- Carries the right-hand slides of five drawers in a steel cabinet; 1,500 a year.
- Datum: y = 0 at the front ends of the slides, z = 0 on the cabinet floor.
- Slides, 45 mm high, on the left face: centre lines at z = 159.5, 312, 394.5, 477 and 559.5 mm, each with 4 mm rivets at y = 35 and 323 mm.
- Floor slots, 16 mm long, at y = 35 and 323 mm. Two stiffeners rest on top at z = 649.6 mm, with like slots at y = 137 and 307 mm.
- Back wall at y = 398.4 mm. The front post lies against the right face from y = 0 to 14 mm. Wall, floor, back and post are welded together.
- The outer skin is 59 mm to the right. A spot-welding gun and coating powder must still reach that hollow.
- Load: one drawer fully out puts 140 N on its slide, 167 mm ahead of the slide's front end.

With the drawer out, the front rivet takes 140 x 490 / 288 = 238 N. On a 4 mm rivet in 0.91 mm sheet that is 65 MPa of bearing pressure, so ordinary DC01 body sheet is enough.

What matters more is position. Laser cutting makes the rivet holes, the outline and the locating tabs in one set-up, so the slides' places do not depend on the welding. Two tabs below and two above drop into the slots. A 20 mm flange at the rear and another along the foot give laps for the spot welds; both turn into the drawer bay, where the gun has room.

Six windows, 260 mm long, open the hollow behind. They are 37.5 or 107.5 mm high and lie between, above and below the slides, so full sheet remains behind every slide. The rivet holes are 4.3 mm, because powder closes them to 4.16 mm.

The model, in FreeCAD:

```python
"""Right inner wall. It carries the slides. Its tabs set the bay's width in floor and stiffeners; its windows admit welding gun and powder."""

import math

import FreeCAD as App
import Part
from FreeCAD import Vector

SHEET, HEAVY = 0.91, 2.66  # 20 and 12 gauge
BEND_R = 1
RELIEF = 2.5  # a fold stops this far short of an open corner
LAP, FLANGE = 15, 20  # upright leg of the foot fold, one sheet with the wall; flanges for the spot welds
COATED_HOLE = 4.3
TAB_W = 14
TAB_L = 4
DEPTH = 430
BASE_Z = 135
BOTTOM_RAIL = 70
TOP_RAIL = 55
SKIRT = 25
STIFFENER_Y = (-50, 120)
STIFFENER_H = 12
SHALLOW, DEEP, GAP = 82.5, 152.5, 10
PITCHES = [SHALLOW] * 3 + [DEEP] * 2
OPEN_H = sum(PITCHES) + GAP
FACE_Y = DEPTH / 2
BACK_T = HEAVY
BACK_Y = FACE_Y - SHEET - BACK_T
FLOOR_Z = BASE_Z + SKIRT
HEAD_Z = BASE_Z + BOTTOM_RAIL + OPEN_H
TOP_Z = HEAD_Z + TOP_RAIL
RECESS = 26
SLIDE_H = 45
SLIDE_BACK = 2
SLIDE_DROP = 38
WINDOW_L = 260
WALL_RIVETS = (35, 323)
PAN_Y = RECESS - FACE_Y
SLIDE_Y = PAN_Y + SLIDE_BACK
DRAWER_Z = [HEAD_Z - GAP - sum(PITCHES[:i]) for i in range(len(PITCHES))]
BRACKET_Z = TOP_Z - SHEET - STIFFENER_H

length, height = BACK_Y - SLIDE_Y, BRACKET_Z - FLOOR_Z
(front, rear), slides = WALL_RIVETS, [z - SLIDE_DROP - FLOOR_Z for z in DRAWER_Z]
outer_r = BEND_R + SHEET


def fold(origin, direction, leg, sweep):
    """Sheet with a flange towards -X and a leg along direction, extruded by sweep."""

    def at(x, d):
        return origin + Vector(x, 0, 0) + direction * d

    def on_bend(r):
        s = r * math.sqrt(0.5)
        return at(-BEND_R + s, outer_r - s)

    outer = Part.Arc(at(-BEND_R, 0), on_bend(outer_r), at(SHEET, outer_r))
    inner = Part.Arc(at(0, outer_r), on_bend(BEND_R), at(-BEND_R, SHEET))
    upright = Part.makePolygon([at(SHEET, outer_r), at(SHEET, leg), at(0, leg), at(0, outer_r)])
    flange = Part.makePolygon([at(-BEND_R, SHEET), at(-FLANGE, SHEET), at(-FLANGE, 0), at(-BEND_R, 0)])
    profile = Part.Wire([outer.toShape(), *upright.Edges, inner.toShape(), *flange.Edges])
    return Part.Face(profile).extrude(sweep)


def rounded_plate(y, z, size_y, size_z, radius):
    """Plate of sheet thickness, centred on y and z, with rounded corners."""
    plate = Part.makeBox(SHEET, size_y, size_z, Vector(0, y - size_y / 2, z - size_z / 2))
    corners = [e for e in plate.Edges if abs(e.tangentAt(e.FirstParameter).x) > 0.9]
    return plate.makeFillet(radius, corners)


# Wall with its rear flange
wall = fold(Vector(0, length, RELIEF), Vector(0, -1, 0), length, Vector(0, 0, height - RELIEF))

# Bottom flange, between the floor tabs
bottom = fold(Vector(0, front + TAB_W, 0), Vector(0, 0, 1), LAP, Vector(0, rear - front - 2 * TAB_W, 0))

# Tabs into floor and stiffeners
tabs = [
    rounded_plate(y, z, TAB_W, 2 * TAB_L, 1)
    for y, z in [(front, 0), (rear, 0), *[(y - SLIDE_Y, height) for y in STIFFENER_Y]]
]
wall = wall.fuse([bottom, *tabs]).removeSplitter()

# Slide rivet holes
rivets = [
    Part.makeCylinder(COATED_HOLE / 2, SHEET, Vector(0, y, z), Vector(1, 0, 0))
    for z in slides
    for y in WALL_RIVETS
]
wall = wall.cut(rivets)

# Windows between the slides
windows = [
    rounded_plate((front + rear) / 2, z - pitch / 2, WINDOW_L, pitch - SLIDE_H, 10)
    for z, pitch in [(slides[0] + SHALLOW, SHALLOW), *zip(slides, PITCHES)]
]
wall = wall.cut(windows)

result = wall.removeSplitter()
Part.show(result)
```
